Finger piece for the wire handle of a fibre module. Millimetres: x forward from the cage stop, y from the centre, z from the label face.

- It sits on a crossbar of 0.8 wire at x 4.2, z -1.15, straight for about 10.4 between bends.
- The wire's two ends meet on this bar at y 2.5 with a 0.4 gap; the piece must join them permanently.
- The handle swings about x 5.4, z 8.4. Shut, the piece has to clear the nose's face at z 0.
- Two beads on that face, radius 0.5, centred at x 5.05, z 0, from y ±4.6 to ±5.6, must hold it shut by a snap.
- Opening force under 10 N, by one finger.
- Colour: black, for multimode.
- 0 to 70 °C, 200,000 a year.

Joining two loose wire ends and giving the finger something to pull can be one operation: black PA6 moulded over the bar, with the wire lying in the tool's parting plane. No weld or crimp is needed.

The snap sets the diameter. The beads reach 8.91 from the swing axis and the bar's centre runs at 9.63. A 1.9 sleeve has its near side at 8.68, so it must spring 0.23 to pass. It still clears the nose by 0.2 when shut, and has 0.55 of plastic round the wire.

At 10.6 long it covers the straight bar and overlaps each bead by 0.7. One wire end is buried 2.6 deep and the other 7.6, with solid plastic in the gap between them. A plain cylinder is enough, as the finger hooks behind it.

The part in FreeCAD (millimetres):

```python
"""Grip, drawn about the middle of its bar: the origin here is x 4.2, y 0, z -1.15 in the brief."""

import FreeCAD as App
import Part
from FreeCAD import Vector

WIRE = 0.8
GRIP_D, GRIP_LENGTH = 1.9, 10.6
WIRE_JOINT, WIRE_GAP = 2.5, 0.4  # the wire's ends meet inside the grip, where it bends little
BOTH_SIDES = (1, -1)

halves = [
    Part.makeCylinder(GRIP_D / 2, GRIP_LENGTH / 2, Vector(0, 0, 0), Vector(0, s, 0))
    for s in BOTH_SIDES
]
grip = halves[0].fuse(halves[1])
for s in BOTH_SIDES:
    depth = (GRIP_LENGTH - WIRE_GAP) / 2 - s * WIRE_JOINT
    grip = grip.cut(
        Part.makeCylinder(WIRE / 2, depth, Vector(0, s * GRIP_LENGTH / 2, 0), Vector(0, -s, 0))
    )

result = grip
Part.show(result)
```
